- Joins the feet of the two rails of a lifter's rising inner frame and carries a rope sheave.
- Datum: y from the centre plane, z from the floor with the frame down.
- Rails: channels with their backs at y = ±215. Their rear flanges, 4.8 mm thick, reach in to y = ±171 and have 9 mm holes at y = ±190, z = 49 and 76.
- Sheave: 124 mm across, on a pin with an M12 stud at y = -40, z = 102; its rope runs 10.5 mm in front of this part. A box guard, 66 mm from the pin to its inside, is open at the back. An M5 rope keeper stands at y = -78, z = 44.
- The carriage comes down between the rails and rests on this part at y = ±162, z = 90, with 2 kN in all.
- The carriage enters the frame from below, before this part is there.
- Sheave load: 4.8 kN upward.
- Floor plate at z = 31.
- 300 a year.

Since the carriage has to enter first, the tie can't be welded in. It is a flat plate behind the sheave, laser cut from 7.9 mm S355 and powder coated by itself. Four M8 threads take screws through the rails' rear flanges, two at each end.

The plate is 54 mm high where the carriage lands, with its top at z = 90. Round the sheave it grows into a tab 132 mm wide that also closes the back of the guard. The weakest place is beside the tab, 164 mm from the farther screws: these carry 4.8 x 150 / 380 = 1.9 kN, so 311 Nm, and the 54 mm section sees about 81 MPa.

The sheave's stud passes through a 12.5 mm hole, and the rope keeper's M5 is tapped in the plate. The lower edge stays 5 mm above the floor plate.

CAD program (FreeCAD, mm):

```python
"""Foot tie, seen from the front: x runs toward the brief's -y, y is the height above the floor, and z = 0 is the front face."""

import FreeCAD as App
import Part
from FreeCAD import Vector

THICK = 7.94
SIDES = (-1, 1)
FLOOR_Z = 31
RAIL_Y = 215
FOOT_TIE_TOP = 90
FOOT_SCREW_Y = 190
FOOT_SCREW_Z = (49, 76)
STUD = 12
GUARD = 66
KEEPER_AT = (38, -58)
FOOT_SHEAVE = (-40, 102)  # the brief's y, z


def hole(x, y, diameter):
    return Part.makeCylinder(diameter / 2, THICK + 2, Vector(x, y, -THICK - 1))


y, z, end, low = -FOOT_SHEAVE[0], FOOT_SHEAVE[1], RAIL_Y - 10, FLOOR_Z + 5
points = [(-end, low), (end, low), (end, FOOT_TIE_TOP), (y + GUARD, FOOT_TIE_TOP), (y + GUARD, z + GUARD), (y - GUARD, z + GUARD),
          (y - GUARD, FOOT_TIE_TOP), (-end, FOOT_TIE_TOP)]
outline = Part.makePolygon([Vector(px, py, 0) for px, py in points + points[:1]])
tie = Part.Face(outline).extrude(Vector(0, 0, -THICK))
tie = tie.makeFillet(4, [e for e in tie.Edges if e.BoundBox.ZLength > THICK / 2])

# The stud of a sheave pin, and the M5 of its rope keeper.
holes = [hole(y, z, STUD + 0.5), hole(y + KEEPER_AT[0], z + KEEPER_AT[1], 5)]

holes += [hole(s * FOOT_SCREW_Y, h, 8) for s in SIDES for h in FOOT_SCREW_Z]

result = tie.cut(holes)
Part.show(result)
```
